A wire spool turns on this part at the side of a robot. Distances are from its flat mounting face, outward, in mm.

The spool has a 50.5 bore, is 100 or 103 wide, starts at 14 and weighs 15.7 kg full. Count on 3 g as the robot swings. Three M8 screws come from behind on a 76 circle, at −45°, 75° and 195°, and reach to 12. They take ordinary hexagon nuts, which nobody can hold with a spanner once the part is in place.

An M12 × 55 hexagon bolt on the axis must stand out to 154, for a brake nut and a cover knob. Under the brake nut a spring pushes a bush against the spool. The bush centres the spool's outer end and has to slide on this part's end without turning, or the spool would unscrew the nut. We build 2,000 a year.

The part needs a bearing surface, nut pockets and a hexagon end, and moulding in PA6-GF30 gives all three at once. I make it a hollow hub with 3 mm walls, so it cools evenly.

The journal tapers from 50 to 48.4 mm for draft and ends at 92; the bush centres the spool beyond it. A 58 mm collar gives the shoulder at 14. The M12 head is pressed from inside into a hexagon pocket. Round it stands a nose 24 mm across flats, on which the bush slides but can't turn.

The flange is 96 mm across. Each M8 nut sits between two ribs that stop it turning and tie the flange to the collar. The spool's 154 N at 64 mm pulls up to 173 N at one screw, 9 mm outside the collar. Flange and ribs together have a section modulus of about 106 mm³, so the stress is 15 MPa at rest and 44 at 3 g.

The model, in FreeCAD:

```python
"""Spool spindle."""

import math
import FreeCAD as App
import Part
from FreeCAD import Vector


def polar(radius, angle, centre=(0, 0)):
    return centre[0] + radius * math.cos(math.radians(angle)), centre[1] + radius * math.sin(math.radians(angle))


def ring(circle, count, start=0, centre=(0, 0)):
    return [polar(circle / 2, start + 360 * k / count, centre) for k in range(count)]


DRAFT = 1
CLEAR = {3: 3.4, 4: 4.5, 5: 5.5, 6: 6.6, 8: 9, 10: 11, 12: 13.5}
SPINDLE_SHOULDER = 14
JOURNAL_D = 50
HUB_WALL, HUB_FLANGE_D, HUB_COLLAR_D, HUB_FILLET = 3, 96, 58, 1  # the spindle is a hollow moulded hub
JOURNAL_END, JOURNAL_TIP = 92, JOURNAL_D - 1.6
SPINDLE = [(HUB_COLLAR_D - 2 * HUB_WALL + 0.4, 0), (HUB_FLANGE_D, 0), (HUB_FLANGE_D - 0.1, HUB_WALL), (HUB_COLLAR_D + 0.4, HUB_WALL), (HUB_COLLAR_D, SPINDLE_SHOULDER), (JOURNAL_D, SPINDLE_SHOULDER),
           (JOURNAL_TIP, JOURNAL_END), (0, JOURNAL_END), (0, JOURNAL_END - HUB_WALL), (JOURNAL_TIP - 2 * HUB_WALL, JOURNAL_END - HUB_WALL),
           (JOURNAL_D - 2 * HUB_WALL, SPINDLE_SHOULDER - HUB_WALL), (HUB_COLLAR_D - 2 * HUB_WALL, SPINDLE_SHOULDER - HUB_WALL)]
SPINDLE_CIRCLE, SPINDLE_ANGLES = 76, (-45, 75, 195)
SPINDLE_HOLES = [polar(SPINDLE_CIRCLE / 2, angle) for angle in SPINDLE_ANGLES]
SPINDLE_NUT, HUB_RIB = (13, 6.8), (21, 2.4, 10)  # ISO 4032 M8: across flats, height; each lies between two ribs: length, thickness, top
STUD_D = 12
BOLT_HEAD = (18, 7.5)
BOLT_SEAT = 99
HUB_NOSE, NOSE_PLAY = BOLT_HEAD[0] + 2 * HUB_WALL, 0.2  # the drag bush slides on this hexagon, so that the spool can't turn the nut


def half_section(profile):
    """The half section of a round piece, from its (diameter, height) corners."""
    points = [Vector(d / 2, 0, z) for d, z in profile]
    return Part.Face(Part.makePolygon(points + points[:1]))


def narrowing(start, end):
    """How much the draft takes off a width between two levels."""
    return 2 * (end - start) * math.tan(math.radians(DRAFT))


def hexagon(across, z):
    points = [Vector(*corner, z) for corner in ring(across / math.cos(math.radians(30)), 6)]
    return Part.makePolygon(points + points[:1])


def hexagon_pad(across, start, end):
    return Part.makeLoft([hexagon(across, start), hexagon(across - narrowing(start, end), end)], True, True)


def oblong(width, height, z):
    x, y = width / 2, height / 2
    return Part.makePolygon([Vector(-x, -y, z), Vector(x, -y, z), Vector(x, y, z), Vector(-x, y, z), Vector(-x, -y, z)])


def oblong_pad(spot, width, height, angle, start, end):
    less = narrowing(start, end)
    pad = Part.makeLoft([oblong(width, height, start), oblong(width - less, height - less, end)], True, True)
    pad.Placement = App.Placement(Vector(*spot, 0), App.Rotation(Vector(0, 0, 1), angle))
    return pad


length, thickness, top = HUB_RIB
spindle = half_section(SPINDLE).revolve(Vector(0, 0, 0), Vector(0, 0, 1), 360)
rims = [e for e in spindle.Edges if isinstance(e.Curve, Part.Circle)
        and 2 * e.Curve.Radius < SPINDLE_CIRCLE and round(e.Curve.Center.z) not in (0, SPINDLE_SHOULDER)]
spindle = spindle.makeFillet(HUB_FILLET, rims)

spindle = spindle.fuse(hexagon_pad(HUB_NOSE, JOURNAL_END, BOLT_SEAT + HUB_WALL)).removeSplitter()
nose_foot = [e for e in spindle.Edges if len(e.Vertexes) == 2
             and all(abs(v.Z - JOURNAL_END) < 1e-4 for v in e.Vertexes)
             and abs(e.CenterOfMass.z - JOURNAL_END) < 1e-4]
spindle = spindle.makeFillet(HUB_FILLET, nose_foot)

spindle = spindle.cut(hexagon_pad(BOLT_HEAD[0] + NOSE_PLAY, JOURNAL_END - HUB_WALL, BOLT_SEAT))
spindle = spindle.cut(Part.makeCylinder((STUD_D + NOSE_PLAY) / 2, HUB_WALL, Vector(0, 0, BOLT_SEAT)))

ribs = []
for angle, spot in zip(SPINDLE_ANGLES, SPINDLE_HOLES):
    for middle in ring(SPINDLE_NUT[0] + NOSE_PLAY + thickness, 2, angle + 90, polar(-1.5, angle, spot)):
        ribs.append(oblong_pad(middle, length, thickness, angle, HUB_WALL, top))
spindle = spindle.multiFuse(ribs).removeSplitter()

for spot in SPINDLE_HOLES:
    spindle = spindle.cut(Part.makeCylinder(CLEAR[8] / 2, HUB_WALL, Vector(*spot, 0)))

result = spindle.removeSplitter()
Part.show(result)
```
